- Job: hold a small servo on end at the edge of a palm-worn ring.
- Datum: where the output shaft's axis crosses the front face of the servo's ears. x is up, y toward the ring's centre, z along the shaft toward the crank.
- Servo: case 20 x 8.7 mm, from x = −15.65 to 4.35. Ears 27 mm overall and 1 mm thick, with holes for M1.6 at x = −17.65 and 6.35. It goes in from behind.
- Crank: its arm turns beyond z = 5.5.
- Ring tab: top at x = −10, tip at y = 5.9. A groove 5.4 mm wide, centred on z = −0.5, has its floor at x = −11.8 and runs in to y = 18.6. M2 screws come up through it at y = 9.3 and 15.5.
- Load: 0.157 N m about the shaft, and 5 N at the crank's end, 35 mm from the shaft at z = 10.3.
- Twenty a year, indoors, with the servo at up to 50 °C.

The crank pulls well in front of the ears, so the holder is twisted as well as tilted. The shaft torque alone puts 157 / 24 = 6.5 N on each ear screw.

I print it in PLA on the plate's face, so the layers run along the foot. The plate is 28.4 x 11.8 x 2 mm, with a window 0.2 mm clear of the case all round. Only 1.35 mm is left beside the window, so ribs 3 mm deep stiffen both sides. The inner one is 2.4 mm wide above the tab and runs on, 1.35 mm wide, beside the lower ear, which keeps the twist from peeling it off the plate. The window's corners are rounded to 0.8 mm, where the ears' load enters the ribs.

The foot is 5 mm wide and 3.8 mm high, and fills the groove with 0.4 mm of play. Its two screw holes are drilled round after printing. I estimate up to 28 MPa along the layers, to be tested.

The model, in OpenSCAD:

```openscad
// Upright holder.

$fn = 96;

PIVOT_R = 61;
PIVOT_Z = 14;
EAR_Y = -0.5;  // z of the tab's middle at the two servos that this holder serves
RING_T = 4;
BOLT_R = [45.5, 51.7];
M2_HOLE = 2.4;
M16_PRINTED = 2;
LEAD_IN = 0.3;
CASE_L = 20;
CASE_W = 8.7;
CASE_R = 0.8;
CASE_END = CASE_W / 2;
CASE_X = CASE_END - CASE_L / 2;
EAR_PITCH = 24;
EAR_X = [CASE_X - EAR_PITCH / 2, CASE_X + EAR_PITCH / 2];
PLATE_L = 28.4;
PLATE_W = 11.8;
PLATE_T = 2;
PLATE_R = 2;
PLATE_EDGE = 0.3;
WINDOW_PLAY = 0.2;
RIB_H = 3;
RIB_TOP = [6, 4.3];  // inner and outer rib
RIB_W = [2.4, 1.35];
RIB_LOW = -19;  // the inner rib runs on beside the lower ear, so that the servo's twist does not peel it off the plate
FOOT_W = PLATE_T + RIB_H;
FOOT_T = 2;
FOOT_END = 42.8;
GROOVE_DEPTH = 1.8;

tab_top = RING_T - PIVOT_Z;
side = PLATE_W / 2;
reach = PIVOT_R - FOOT_END;
window_side = CASE_W / 2 + WINDOW_PLAY;
eps = 0.01;

module rounded_rectangle(l, w, r) {
    hull()
        for (x = [-1, 1], y = [-1, 1])
            translate([x * (l / 2 - r), y * (w / 2 - r)])
                circle(r);
}

module plate_outline(inset = 0) {
    translate([CASE_X, 0])
        rounded_rectangle(PLATE_L - 2 * inset, PLATE_W - 2 * inset, PLATE_R - inset);
}

module plate() {
    hull() {
        linear_extrude(PLATE_T)
            plate_outline(PLATE_EDGE);
        translate([0, 0, PLATE_EDGE])
            linear_extrude(PLATE_T - 2 * PLATE_EDGE)
                plate_outline();
    }
}

module ribs() {
    translate([0, 0, -RIB_H])
        linear_extrude(FOOT_W)
            difference() {
                for (i = [0, 1])
                    mirror([0, i])
                        translate([2 * CASE_X - RIB_TOP[i], window_side])
                            square([2 * (RIB_TOP[i] - CASE_X), RIB_W[i]]);
                translate([tab_top - PLATE_L, side])  // room for the tab's tip
                    square([PLATE_L, reach]);
            }
    // the inner rib's lower end follows the plate's corner
    translate([0, 0, -RIB_H])
        linear_extrude(RIB_H + PLATE_EDGE)
            intersection() {
                translate([RIB_LOW, window_side])
                    square([tab_top - RIB_LOW, RIB_W[0]]);
                plate_outline();
            }
}

module foot() {
    translate([tab_top - GROOVE_DEPTH, 0, 0])
        rotate([90, 0, 90])
            linear_extrude(GROOVE_DEPTH + FOOT_T)
                polygon([
                    [side - eps, -RIB_H],
                    [reach - LEAD_IN, -RIB_H],
                    [reach, -RIB_H + LEAD_IN],
                    [reach, PLATE_T - LEAD_IN],
                    [reach - LEAD_IN, PLATE_T],
                    [side - eps, PLATE_T]
                ]);
}

// The window, with corners of that radius, and the two ear holes.
module servo_seat(corner) {
    translate([CASE_X, 0])
        rounded_rectangle(CASE_L + 2 * WINDOW_PLAY, CASE_W + 2 * WINDOW_PLAY, corner);
    for (x = EAR_X)
        translate([x, 0])
            circle(M16_PRINTED / 2);
}

// Chamfers the ribs' edges that the servo's case passes on its way in.
module window_lead_in() {
    low = window_side + LEAD_IN + eps;
    high = window_side - eps;
    translate([RIB_LOW - 1, 0, -RIB_H])
        rotate([90, 0, 90])
            linear_extrude(RIB_TOP[0] - RIB_LOW + 2)
                polygon([
                    [-low, -eps],
                    [low, -eps],
                    [high, LEAD_IN + eps],
                    [-high, LEAD_IN + eps]
                ]);
}

difference() {
    union() {
        plate();
        ribs();
        foot();
    }
    translate([0, 0, -eps])  // round corners, where the ears' load enters the ribs
        linear_extrude(PLATE_T + 2 * eps)
            servo_seat(CASE_R);
    window_lead_in();
    for (r = BOLT_R)
        translate([tab_top - GROOVE_DEPTH - eps, PIVOT_R - r, EAR_Y])
            rotate([0, 90, 0])
                cylinder(h = GROOVE_DEPTH + FOOT_T + 2 * eps, r = M2_HOLE / 2);
}
```
